- Sits between a motor's bell and the hub of a folding propeller, and turns with them.
- Datum: motor axis at the bell's flat top, z up.
- Bell: a 15 mm recess in the middle holds a shaft collar, 0.1 mm below the face. A 7.96 mm spigot rises to z 7.8 and must still centre the hub.
- Four M3 screws on a 20 mm circle, 25 mm long, pass 16 mm of hub. The bell's threads are 5.8 mm deep and open onto the winding, so no screw may come through. At least 5 mm of thread is wanted.
- Hub: 26 mm wide. Two hinge bolts, 34.5 mm from the axis, end 3 mm below its underside and must clear the bell.
- Loads: 3.7 N m, 90 N of lift, 14 N m of tilt.
- Outdoors; 800 a year.

Two neighbours bracket the thickness. The hinge bolts need more than 3 mm, the screws need more than 25 − 16 − 5.8 = 3.2 mm if they are not to come through, and 5 mm of thread allows at most 25 − 16 − 5 = 4 mm. At 3.5 mm the bolts clear the bell by 0.5 mm, and the screws get 5.5 mm of thread and stop 0.3 mm short of the winding's side. That holds for screws of exactly 25 mm: the standard allows 25.42 mm, and such a screw would come 0.12 mm through. Each batch must therefore be measured, and screws over 25.2 mm shortened or left out. The spigot still enters the hub by 4.3 mm.

The outside is 26 mm, the hub's full width, because a wide foot resists tilt best. Tilt alone pulls up to 14,000 × 10 / (2 × 10²) = 700 N on one screw, and the washer must stay clamped under that. It also bridges the 15 mm recess, so the clamping force goes into the bell and not onto the collar.

The part is a plain ring, turned from 6061 bar. The bore is 8.1 mm, and four 3.2 mm holes are drilled afterwards, with 1.4 mm of metal outside them. It stays bare, as 6061 stands the weather.

The model, in FreeCAD:

```python
"""Propeller washer."""

import math
import FreeCAD as App
import Part
from FreeCAD import Vector

BUSH_EDGE = 0.2
PROP_CIRCLE, PROP_HOLE = 20, 3.2
PROP_SCREWS = [(PROP_CIRCLE / 2 * math.cos(math.radians(a)), PROP_CIRCLE / 2 * math.sin(math.radians(a))) for a in (45, 135, 225, 315)]
PROP_WASHER = (8.1, 26, 3.5)


def make_bush(bore, outside, length, edge=BUSH_EDGE):
    bush = Part.makeCylinder(outside / 2, length)
    rims = [e for e in bush.Edges if isinstance(e.Curve, Part.Circle)]
    bush = bush.makeChamfer(edge, rims)
    return bush.cut(Part.makeCylinder(bore / 2, length + 2, Vector(0, 0, -1)))


washer = make_bush(*PROP_WASHER)
screw_holes = [Part.makeCylinder(PROP_HOLE / 2, PROP_WASHER[2] + 2, Vector(x, y, -1)) for x, y in PROP_SCREWS]
washer = washer.cut(screw_holes)

result = washer
Part.show(result)
```
